We need 4,000 housings a year for a robot's second wrist joint. The joint's axis is Z, output toward −Z; the port along +X joins the previous joint's output. Angles start at +X.

- Port: a 67 mm spigot ends at x = 66.6, with eight radial M2.5 threads at x = 70.15, 22.5° from −Z toward +Y, then every 45°, but the last at 330°. End by x = 73.3. A 73 mm rubber band covers the seam.
- Gear: 70 mm across, seated at z = −20; eight M3 screws on a 64 mm circle reach z = −14.
- Stator: 50 mm across, z = −15 to −1, to be cooled.
- Board carrier: z = 14, radius 31, ±90° and ±157.5°, M2.5.
- Brake pin: 5 mm, radius 28.5, −128°; seat z = 3.5, 21 mm deep.
- Cap: 76 mm across, plane through z = 23.2 rising 22° toward +X; M3 screws in 6.3 mm pegs reaching 2.6 below it, radius 32, ±60° and 180°.
- Turning seal: z = −51.4.

Peak torque 28 N·m; dust and splashes.

The seam is too short for a clamp, so the port ends in a neck that slips over the spigot and is held by countersunk radial screws. The neck is 6.7 mm long with a 3 mm wall. At 28 N·m the screws share 28 / 0.0335 = 836 N, about 105 N each. They should not carry this in shear: they pull the neck down on the spigot, and friction does the work. They can close only a very small gap, so the bore is held to 67 H7 and masked during coating.

The body is A356, gravity die cast round a sand core that leaves through barrel and port. Walls are 3 to 3.3 mm. The floor between gear and motor is 6 mm thick, which gives the M3 screws two diameters of thread. A sleeve on that floor holds the bonded stator and leads its heat outward. Port and barrel are equally thick and blend tightly in the crotch.

CAD program (build123d, mm):

```python
"""Long housing."""

import functools
import math
from types import SimpleNamespace as Sizes
from build123d import *

WRIST_1_OFFSET = 126.3
SEAM_WIDTH = 11
FLANK, CLAMP_FLANK = 30, 20  # the clamp's flanks are greased, so that it lets go
TOOTH_TIP = 0.7  # above the seam's middle
RIM_HALF = 2  # thickness of a flange at its rim
KEY_TOOTH, KEY_WIDTH, KEY_DEPTH = 4, 8, 1.3  # the wide tooth and its gap, which let a seam mate one way only
SEAM_BORED = 1.6  # depth of the recess inside a cast flange's teeth, from the seam's middle
SEAM_WALL, SEAM_FILLET = 8, 1  # end wall and groove of a cast flange: 54 MPa in the fillet at 150 N m, 33 under the rated load
WIDE = Sizes(radius=57.8, clamp=56.5, screw=51, rim=46, neck=42.8, bore=39.5, cored=34, teeth=36)  # radii
MEDIUM = Sizes(radius=48.3, clamp=47, screw=41.5, rim=36.5, neck=33.3, bore=30, cored=26, teeth=28)  # radii
WRIST_SEAM = 7.7
NECK_LENGTH = 6.7
NECK_R = 36.5
SPIGOT_R = 33.5
NECK_SCREW_AT = 3.55  # from the shoulder
NECK_SCREWS = (22.5, 67.5, 112.5, 157.5, 202.5, 247.5, 292.5, 330)  # the odd one clocks the seam
LIP_BACK = 0.6
LARGE = Sizes(
    name="Large", radius=58, end=-63.5, port=63.5, rim=34, slope=23,
    cap_top=62.5, cap_tilt=6, cap_edge=10, cap_dome=3, cap_screw_r=52, cap_screws=((45, 56, 16), (-45, 56, 16), (135, 45, 35), (-135, 45, 35)),  # angle, seat, length
    wall=3.5, floor=-21, floor_t=8, post_r=48.5, posts=(75, 165, -165, -75), lead_turn=20, way=6,  # housing
    gear_r=55, bolt_r=51, bolts=12, screw=4, bolt_length=35, brim=-29, brim_t=3, cup_r=31.5, race_r=42, roller=3.5,  # strain wave gear, size 25
    spline=-60, spline_top=-48, spline_r=42.5, spline_bolt_r=35.5, spline_bolts=16, spline_bolt_length=25, web=5,  # its output
    bearing="6805", seat_r=12.5, bearing_r=18.5, bearing_w=7, collar_r=14.4, tube_r=8.5, tube_seat=7.5, liner=0.5,  # hollow shaft
    stator_r=38, stack=-15, stack_top=6, winding=5, slots=18, rotor_r=23.5, hub_r=19,  # motor
    star=13.5, star_t=2, star_r=40.5, star_teeth=4, star_seat_r=17.5, friction_t=1, clip_groove_r=16.5, clip_t=1.5, pin_r=43, pin_turn=180,  # brake
    output_pole=1.5, motor_pairs=56, board_r=52.5, pad=(42, 16, 35),  # encoders, board and thermal pad
    sockets={"J1": (-26, 6), "J2": (30, -16), "J3": (30, 15), "J4": (-32, -22), "J5": (-27, -7)})  # to shaft, port, motor, brake and wrists
SMALL = Sizes(
    name="Small", radius=38, end=-52, port=40, rim=23.2, slope=22,
    cap_top=53, cap_tilt=3, cap_edge=7, cap_dome=1.5, cap_screw_r=32, cap_screws=((60, 41.5, 20), (-60, 41.5, 20), (180, 37, 35)),
    wall=3, floor=-20, floor_t=6, post_r=31, posts=(90, 157.5, -157.5, -90), lead_turn=28, way=4.5,  # housing
    gear_r=35, bolt_r=32, bolts=8, screw=3, bolt_length=25, brim=-25.5, brim_t=2.5, cup_r=17.8, race_r=26, roller=2.5,  # strain wave gear, size 14
    spline=-46, spline_top=-39, spline_r=25, spline_bolt_r=22, spline_bolts=8, spline_bolt_length=16, web=4,  # its output
    bearing="6803", seat_r=8.5, bearing_r=13, bearing_w=5, collar_r=9.9, tube_r=6, tube_seat=5.5, liner=0.3,  # hollow shaft
    stator_r=25, stack=-15, stack_top=-1, winding=4, slots=12, rotor_r=15, hub_r=11.5,  # motor
    star=7.5, star_t=1.5, star_r=26, star_teeth=4, star_seat_r=12, friction_t=0.8, clip_groove_r=11.45, clip_t=1.2, pin_r=28.5, pin_turn=-128,  # brake
    output_pole=1.28, motor_pairs=48, board_r=34, pad=(20, 6, 24.5),  # encoders, board and thermal pad
    sockets={"J1": (-22.5, 0), "J2": (17, -16), "J3": (20, 10), "J4": (-7, -24), "J5": (13.5, 0.5)})  # to shaft, port, motor, brake and tool
LONG_PORT = WRIST_1_OFFSET + SMALL.end - WRIST_SEAM
CAP_PEG, CAP_PEG_DEPTH, CAP_BOSS = 6.3, 2.6, 9.6  # pegs round its screws locate a cap in the housing's bosses and set the gasket's gap
STOCK = 1  # left on cast faces that are machined
GLUE = 0.03
PRESS = 0.02
MOULDED = 0.25
LARGE.preload = Sizes(waves=3, width=3, strip=0.7, room=3.6, press=2.1, newtons=165)  # above the wave generator's thrust of 120 N with 0.55 more room
SMALL.preload = Sizes(waves=3, width=2.3, strip=0.4, room=2.6, press=1.9, newtons=65)  # above its 40 N with 0.7 more
LARGE.drag = Sizes(waves=4, width=5, strip=0.7, room=4, press=1.8, newtons=450)  # between greased bronze washers (friction 0.14) the star wheel slips at 2.5 N m
SMALL.drag = Sizes(waves=4, width=3, strip=0.3, room=2.5, press=2.3, newtons=80)  # and at 0.3 N m
LARGE.steady = Sizes(bought="BEARING 6803", seat_r=8.5, bearing_r=13, bearing_w=5, collar_r=9.9)
SMALL.steady = Sizes(bought="thin ball bearing 6701-ZZ, 12 x 18 x 4", seat_r=6, bearing_r=9, bearing_w=4, collar_r=7)
CABLE_TUBE_WALL = 1
OUTPUT_PAIRS = 32
MOTOR_POLE = 1.2
CODE_RING_T = 2
LARGE.cam_press, SMALL.cam_press, BEARING_PRESS, STEADY_PRESS = PRESS, 0.015, 0.006, 0.004  # on the radius
PLATE_T = 2.5
BOARD_GAP = 3
SENSOR_GAP = 1.5
GUIDE_POST = (2.6, 4.4, 16)
TIE_POST = 5
LARGE.gate, SMALL.gate, GATE_T, GATE_STUB = 4.4, 2.8, 2.3, 0.3  # width and thickness of the board carrier's gate, and the stub that trimming leaves
PIN_D = 5
PIN_LENGTH = 13
PIN_HEAD = 3
SPRING_LENGTH = 8
PLUNGER_REACH = 12.5
for m in (LARGE, SMALL):
    m.room_r = m.radius - m.wall
    m.lip = m.end + LIP_BACK
    m.sleeve_top = m.stack_top + 1.5
    m.pin_seat = m.star - PIN_HEAD - 1
    m.solenoid = m.pin_seat + PIN_HEAD + PLUNGER_REACH
    m.clip = m.star + m.star_t + m.friction_t
    m.drag_seat = m.star - m.friction_t - m.drag.room
    m.flat_r, m.flats = m.clip_groove_r - 0.2, m.drag_seat + 1.5
    m.plate = m.clip + m.clip_t + 3
    m.board = m.plate + PLATE_T + BOARD_GAP
    m.ring_top = m.board - SENSOR_GAP
    m.front_bearing = m.spline - m.bearing_w
    m.rear_bearing = m.floor - 2 - m.preload.room - m.bearing_w
    m.tube_end = m.front_bearing - 1 - m.tube_seat
    m.tube_top = m.ring_top - 0.5 - m.liner
    m.tube_bore = m.tube_r - CABLE_TUBE_WALL
    m.wire_r = m.tube_bore - m.liner
    m.guide_r = m.wire_r + GUIDE_POST[0] + 0.3
    m.hub_top = m.ring_top - CODE_RING_T - 0.5
    m.steady.z = m.hub_top - 0.5 - m.steady.bearing_w
    m.master_r = OUTPUT_PAIRS * m.output_pole / math.pi
    m.track_r = m.motor_pairs * MOTOR_POLE / math.pi
    m.brim_r = m.bolt_r - m.screw
    m.cam_seat_r = m.collar_r - 0.5
    m.hub_seat_r = m.seat_r - 0.5
    m.drag_r = m.star_seat_r + 0.2 + m.drag.width
    m.tie_r = m.board_r - m.way - TIE_POST / 2
    m.ring_seat = m.clip + m.clip_t + 0.5
SEAM_AT = LARGE.port + SEAM_WIDTH / 2
UP = (Align.CENTER, Align.CENTER, Align.MIN)
DOWN = (Align.CENTER, Align.CENTER, Align.MAX)
PORT = Rot(0, 90, 0)  # turns Z onto X


def tan(angle):
    return math.tan(math.radians(angle))


def polar(r, angle, *z):
    return (r * math.cos(math.radians(angle)), r * math.sin(math.radians(angle)), *z)


def evenly(count):
    """Angles of a bolt circle that straddles the X axis."""
    return [(k + 0.5) * 360 / count for k in range(count)]


def lift(z):
    return Pos(0, 0, z)


def spin(angle):
    return Rot(0, 0, angle)


def half_section(points, place=Location(), groove=None):
    """The sketch of an outline (r, z), to be revolved about the Z of its place; the corners at the radius groove are rounded."""
    with BuildSketch(Plane(place * Plane.XZ.location)) as sketch:
        with BuildLine():
            Polyline(*points, close=True)
        make_face()
        if groove:
            fillet(sketch.vertices().filter_by(lambda v: abs(v.X - groove) < 0.01), SEAM_FILLET)
    return sketch.sketch


def ring_outline(inner, outer, low, high):
    return [(inner, low), (outer, low), (outer, high), (inner, high)]


def turned(points):
    with BuildPart() as piece:
        revolve(half_section(points), Axis.Z)
    return piece.part


def holes(r, angles, d, z):
    """The sketch of holes on a circle, at the height z."""
    with BuildSketch(Plane.XY.offset(z)) as sketch:
        with Locations(*[polar(r, a) for a in angles]):
            Circle(d / 2)
    return sketch.sketch


def lugs(r, angles, width, reach, z):
    """The sketch of lugs with a round nose at the radius r, which run out to reach."""
    with BuildSketch(Plane.XY.offset(z)) as sketch:
        with Locations(*[spin(a) * Pos(r, 0) for a in angles]):
            Circle(width / 2)
            Rectangle(reach - r, width, align=(Align.MIN, Align.CENTER))
    return sketch.sketch


def seam_outline(s, z=0, way=1):
    """A toothed flange from its bore over the rim to its neck; its middle lies at z, and it faces +Z or (way -1) -Z."""
    root = RIM_HALF + (s.rim - s.neck) * tan(CLAMP_FLANK)
    return [(s.bore, z + way * TOOTH_TIP, 0), (s.rim, z + way * TOOTH_TIP, 0), (s.rim, z - way * RIM_HALF), (s.neck, z - way * root)]


def seam_stock(s):
    """The same flange as cast."""
    back = -SEAM_WIDTH / 2
    return [(0, back - 1), (s.rim + STOCK, back - 1), (s.rim + STOCK, TOOTH_TIP + STOCK), (0, TOOTH_TIP + STOCK)]


def seam_swarf(s):
    """What the lathe takes off a cast flange."""
    back, out = -SEAM_WIDTH / 2, s.rim + 3
    return [(0, -SEAM_BORED), (s.bore, -SEAM_BORED), *[p[:2] for p in seam_outline(s)], (s.neck, back), (out, back), (out, 3), (0, 3)]


def seam_room(s, room):
    """The core behind a cast flange, where the wall swells into the neck."""
    wall = -SEAM_WIDTH / 2 - SEAM_WALL
    return [(room, wall - 7), (room - 4, wall), (s.cored + 2, wall), (s.cored, wall + 2), (s.cored, 19.5), (0, 19.5)]


def tooth_angles(s):
    """The gaps between the teeth, and the wide gap."""
    pitch = 360 / s.teeth
    return [(k + 0.25) * pitch for k in range(s.teeth) if k != KEY_TOOTH], -(KEY_TOOTH + 0.25) * pitch


def tooth_root(s, r):
    """The roots rise toward the axis, so that the flanks of two like flanges bear along their whole length."""
    return -r * math.sin(math.pi / 2 / s.teeth) * tan(FLANK)


@functools.cache
def tooth_gaps(rim):
    s = WIDE if rim == WIDE.rim else MEDIUM
    angles, key = tooth_angles(s)
    top = TOOTH_TIP + 0.1
    with BuildPart() as gap:
        for r in (s.bore - 1, s.rim + 1):
            half = (top - tooth_root(s, r)) / tan(FLANK)
            with BuildSketch(Plane.YZ.offset(r)):
                Polygon((0, tooth_root(s, r)), (half, top), (-half, top), align=None)
        loft(ruled=True)
    with BuildPart() as gaps:
        with Locations(*map(spin, angles)):
            add(gap.part)
        with Locations(spin(key) * Pos((s.bore + s.rim) / 2, 0, -KEY_DEPTH)):
            Box(s.rim - s.bore + 3, KEY_WIDTH, 3, align=UP)
    return gaps.part


def neck_screw_places(shoulder):
    """The radial screws of a wrist seam, at the faces of their heads; shoulder has its Z along the neck."""
    return [shoulder * spin(a) * Pos(NECK_R, 0, NECK_SCREW_AT) * PORT for a in NECK_SCREWS]


def neck_outline():
    """A wrist neck from the bottom of its bore to its outer shoulder."""
    return [(SPIGOT_R, 0), (SPIGOT_R, NECK_LENGTH - 0.4), (SPIGOT_R + 0.4, NECK_LENGTH), (NECK_R, NECK_LENGTH), (NECK_R, 0)]


def neck_hole():
    return turned([(0, -4), (1.35, -4), (1.35, -1.45), (3.7, 0.9), (0, 0.9)])


def rim_plane(m, above=0):
    """The slanted face that the cap sits on."""
    return Plane((0, 0, m.rim + above), x_dir=(1, 0, tan(m.slope)), z_dir=(-tan(m.slope), 0, 1))


def tee_sections(m):
    """Barrel and port are equally thick. Their blend is tight in the crotch and fades out toward the sides."""
    sections, far = [], m.radius + 35
    for k in range(25):
        half, y = polar(m.radius, -88.5 + 177 * k / 24)
        lower = half / m.radius * (m.port - m.radius - 0.5 + 0.6 * (m.radius - half))
        upper = half / m.radius * (1 + 0.5 * (m.radius - half))
        with BuildSketch(Plane.XZ.offset(-y)) as section:
            with BuildLine():
                Polyline((half + lower, -half), (far, -half), (far, half), (half + upper, half))
                Bezier((half + upper, half), (half, half), (half, half + upper))
                Polyline((half, half + upper), (half, far), (-half, far), (-half, -far), (half, -far), (half, -half - lower))
                Bezier((half, -half - lower), (half, -half), (half + lower, -half))
            make_face()
        sections.append(section.sketch.face())
    return sections


def cap_boss_face(m, angle):
    """Height of the counterbore's floor in a cap screw's boss."""
    return round(m.rim + tan(m.slope) * polar(m.cap_screw_r, angle)[0] - CAP_PEG_DEPTH, 1)


def housing_skin(m, port, rim_stock=0):
    """The outside as cast, still solid."""
    with BuildPart() as skin:
        loft(tee_sections(m))
        split(bisect_by=rim_plane(m, rim_stock), keep=Keep.BOTTOM)
        split(bisect_by=Plane.XY.offset(m.lip - STOCK), keep=Keep.TOP)
        split(bisect_by=Plane.YZ.offset(port), keep=Keep.BOTTOM)
        if m is LARGE:
            revolve(half_section(seam_stock(WIDE), PORT * lift(SEAM_AT)), Axis.X)
        else:
            revolve(half_section(ring_outline(0, NECK_R + STOCK, port - 1, port + NECK_LENGTH + STOCK), PORT), Axis.X)
    return skin.part


def housing_fittings(m):
    """Motor sleeve, posts and bosses inside the barrel."""
    deck, reach = m.floor + m.floor_t - 1, m.radius - 1.5
    with BuildPart() as fittings:
        revolve(half_section(ring_outline(m.stator_r - 3, m.stator_r + m.wall, deck, m.sleeve_top)), Axis.Z)
        extrude(lugs(m.stator_r + 1.5, m.posts, 6, reach, deck), m.sleeve_top - deck)
        extrude(lugs(m.post_r, m.posts, 6, reach, deck), m.plate - 1 - deck)
        extrude(lugs(m.pin_r, [m.pin_turn], 9, reach, deck), m.pin_seat + STOCK - deck)
        for angle, _, _ in m.cap_screws:
            extrude(lugs(m.cap_screw_r, [angle], CAP_BOSS, reach, cap_boss_face(m, angle) - 8), 16)
        split(bisect_by=rim_plane(m), keep=Keep.BOTTOM)
        extrude(holes(m.post_r, m.posts, 6.6, deck), m.plate + STOCK - deck)
    return fittings.part


def housing_core(m, port):
    """The room inside as cast, running out through all three mouths."""
    deck = m.floor + m.floor_t
    room, mouth, wall = m.room_r - 0.3, SPIGOT_R - 2.5, port - m.wall
    if m is LARGE:
        throat = [(r, SEAM_AT + z) for r, z in seam_room(WIDE, room)]
    else:
        throat = [(room, wall - 2), (room - 2, wall), (mouth + 0.5, wall), (mouth, wall + 0.5), (mouth, port + 25), (0, port + 25)]
    with BuildPart() as core:
        revolve(half_section([(0, 0), (room, 0), *throat], PORT), Axis.X)
        with Locations((0, 0, deck)):
            Cylinder(m.radius + 2.5 * (m is LARGE), 60, align=DOWN, mode=Mode.SUBTRACT)
            Cylinder(m.room_r, m.cap_top + 10 - deck, align=UP)
        add(housing_fittings(m), mode=Mode.SUBTRACT)
        revolve(half_section([(0, m.end - 20), (m.gear_r - STOCK, m.end - 20), (m.gear_r - STOCK, m.floor - STOCK), (m.stator_r - 1.5, m.floor - STOCK),
                              (m.stator_r - 1.5, m.plate), (0, m.plate)]), Axis.Z)
    return core.part


def housing_casting(m, port):
    with BuildPart() as casting:
        add(housing_skin(m, port))
        extrude(holes(m.post_r, m.posts, 6.6, 0), m.plate + STOCK)
        add(housing_core(m, port), mode=Mode.SUBTRACT)
    return casting.part


def housing_bore(m):
    seat = m.stator_r + GLUE
    return [(m.gear_r + 0.5, m.lip), (m.gear_r, m.lip + 0.5), (m.gear_r, m.floor), (seat + 0.5, m.floor), (seat, m.floor + 0.5), (seat, m.stack_top)]


m = SMALL
port = LONG_PORT

with BuildPart() as piece:
    add(housing_casting(m, port))
    # gear bore and stator seat
    revolve(half_section([(0, m.end - 2), (m.radius + 1, m.end - 2), (m.radius + 1, m.lip), *housing_bore(m), (0, m.stack_top)]), Axis.Z, mode=Mode.SUBTRACT)
    extrude(holes(m.bolt_r, evenly(m.bolts), m.screw, m.floor), m.floor_t + 4, mode=Mode.SUBTRACT)
    # posts, brake pin bore and cap screws
    extrude(holes(m.post_r, m.posts, 8, m.plate), 60, mode=Mode.SUBTRACT)
    extrude(holes(m.post_r, m.posts, 2.5, m.plate), -8, mode=Mode.SUBTRACT)
    extrude(holes(m.pin_r, [m.pin_turn], 10, m.pin_seat), 5, mode=Mode.SUBTRACT)
    extrude(holes(m.pin_r, [m.pin_turn], PIN_D, m.pin_seat), -PIN_LENGTH - SPRING_LENGTH, mode=Mode.SUBTRACT)
    for angle, _, _ in m.cap_screws:
        extrude(holes(m.cap_screw_r, [angle], CAP_PEG + 2 * MOULDED, cap_boss_face(m, angle)), 6, mode=Mode.SUBTRACT)
        extrude(holes(m.cap_screw_r, [angle], 3, cap_boss_face(m, angle)), -11, mode=Mode.SUBTRACT)
    # the port's half of its seam
    if m is LARGE:
        revolve(half_section(seam_swarf(WIDE), PORT * lift(SEAM_AT), WIDE.neck), Axis.X, mode=Mode.SUBTRACT)
        with Locations(PORT * lift(SEAM_AT)):
            add(tooth_gaps(WIDE.rim), mode=Mode.SUBTRACT)
    else:
        revolve(half_section([(0, 0), *neck_outline(), (NECK_R + 1.2, 0), (NECK_R + 1.2, 10), (0, 10)], PORT * lift(port)), Axis.X, mode=Mode.SUBTRACT)
        with Locations(*neck_screw_places(PORT * lift(port))):
            add(neck_hole(), mode=Mode.SUBTRACT)

result = piece.part
```
